Two rotary dosers for granules stand side by side over a worktop, and a cup is held below them. This bracket carries both with their motors. Datum: midway between the dosers on their rotor axes' level; x forward along the axes, y sideways, z up.

- Worktop at z −260, with M5 threads at x −25 and 15, y ±40. It runs from x −65 to 70.
- Doser bodies, 94 wide, at y ±48; flat backs at x −42. Each is held by two M5 screws from the front, 38 either side of its axis at z 33. The attendant removes them for washing and can't reach behind.
- Motors behind: 13 mm boss on each axis, M4 threads 15 either side at z −35 and 13; 7 N m at stall.
- Outlets, 58 wide, end at z −44; the cup is 178 high, 95 wide over its rim and 88 inside its mouth.
- Hand push: 50 N at axis height.
- Washed daily. 100 a year.

A cup has to pass under the outlets, so nothing may stand in front. That leaves an upright web behind the dosers and a foot below: one L of 3 mm stainless 304, laser cut and folded once.

The web is 192 mm wide and 303 mm high. The foot runs 85 mm forward, which takes in all four worktop threads and still leaves 213 mm below the outlets for the 178 mm cup. The cup's rim reaches 47.5 mm from its axis, but the web stands only 42 mm behind the outlets' axes, so a centred cup would hit it. The cup must be held 10 mm further forward: it then clears the web by 4.5 mm, and the outlet's rear edge, 29 + 10 = 39 mm from the cup's axis, still lies 5 mm inside its mouth.

The 50 N push bends the web most just above the fold: 50 × 257 = 12.9 N m on a section of 192 × 3² / 6 = 288 mm³, or 45 MPa. Side ribs aren't needed, and they would be hard to wash.

The doser screws come from the front and need threads in the rack. Their 6.4 mm holes take pressed-in M5 nuts of the hardened stainless kind made for stainless sheet, as ordinary ones are too soft to bite into 304, with 10 mm from each hole's centre to the nearest edge. Each motor's boss gets a 14 mm hole, so the motor can be shifted slightly before its screws are tightened.

The part in FreeCAD (millimetres):

```python
"""Granule rack."""

import math

import FreeCAD as App
import Part
from FreeCAD import Vector

DECK_Z = 720
CLINCH = {3: (4.2, 6.3, 1.5), 4: (5.4, 7.9, 2), 5: (6.4, 8.7, 2)}  # self-clinching nuts: hole, body, height
PASS = {2.5: 2.9, 3: 3.4, 4: 4.5, 5: 5.5, 6: 6.6, 8: 9}
DOSER_PITCH = 96
DOSER = dict(z=980, web=42, half=44)
DOSER_SCREWS = [(-38, 33), (38, 33)]
WORM = dict(boss=13, holes=[(u, v) for u in (-35, 13) for v in (-15, 15)])
SHELF_T = 3
X, Y, Z = Vector(1, 0, 0), Vector(0, 1, 0), Vector(0, 0, 1)


def angle_sheet(back, low, front, top, t, start, end):
    """Sheet with an upright back and a flat base, bent to the inside radius t."""
    centre = Vector(back + 2 * t, start, low + 2 * t)
    diagonal = Vector(-math.sqrt(0.5), 0, -math.sqrt(0.5))

    def bend(r):
        return Part.Arc(centre - X * r, centre + diagonal * r, centre - Z * r).toShape()

    def line(a, b):
        return Part.makeLine(Vector(a[0], start, a[1]), Vector(b[0], start, b[1]))

    profile = Part.Wire([
        line((back, top), (back, low + 2 * t)),
        bend(2 * t),
        line((back + 2 * t, low), (front, low)),
        line((front, low), (front, low + t)),
        line((front, low + t), (back + 2 * t, low + t)),
        bend(t),
        line((back + t, low + 2 * t), (back + t, top)),
        line((back + t, top), (back, top)),
    ])
    return Part.Face(profile).extrude(Y * (end - start))


def about(centre, spots):
    return [(centre[0] + u, centre[1] + v) for u, v in spots]


def doser_row(count):
    return [DOSER_PITCH * (k - (count - 1) / 2) for k in range(count)]


def rack_feet(count):
    return [(x, side * (doser_row(count)[-1] - 8 if count > 1 else 60)) for x in (-25, 15) for side in (-1, 1)]


count = 2

low, back, row = DECK_Z - DOSER["z"], -DOSER["web"] - SHELF_T, doser_row(count)
half = max(row[-1] + 48, 80)
part = angle_sheet(back, low, 40, DOSER["half"] - 1, SHELF_T, -half, half)

holes = [Part.makeCylinder(PASS[5] / 2, SHELF_T, Vector(x, y, low), Z) for x, y in rack_feet(count)]
for d, spots in ((WORM["boss"] + 1, [(0, 0)]), (PASS[4], [(v, u) for u, v in WORM["holes"]]), (CLINCH[5][0], DOSER_SCREWS)):
    for centre in row:
        for y, z in about((centre, 0), spots):
            holes.append(Part.makeCylinder(d / 2, SHELF_T, Vector(back, y, z), X))

result = part.cut(holes)
Part.show(result)
```
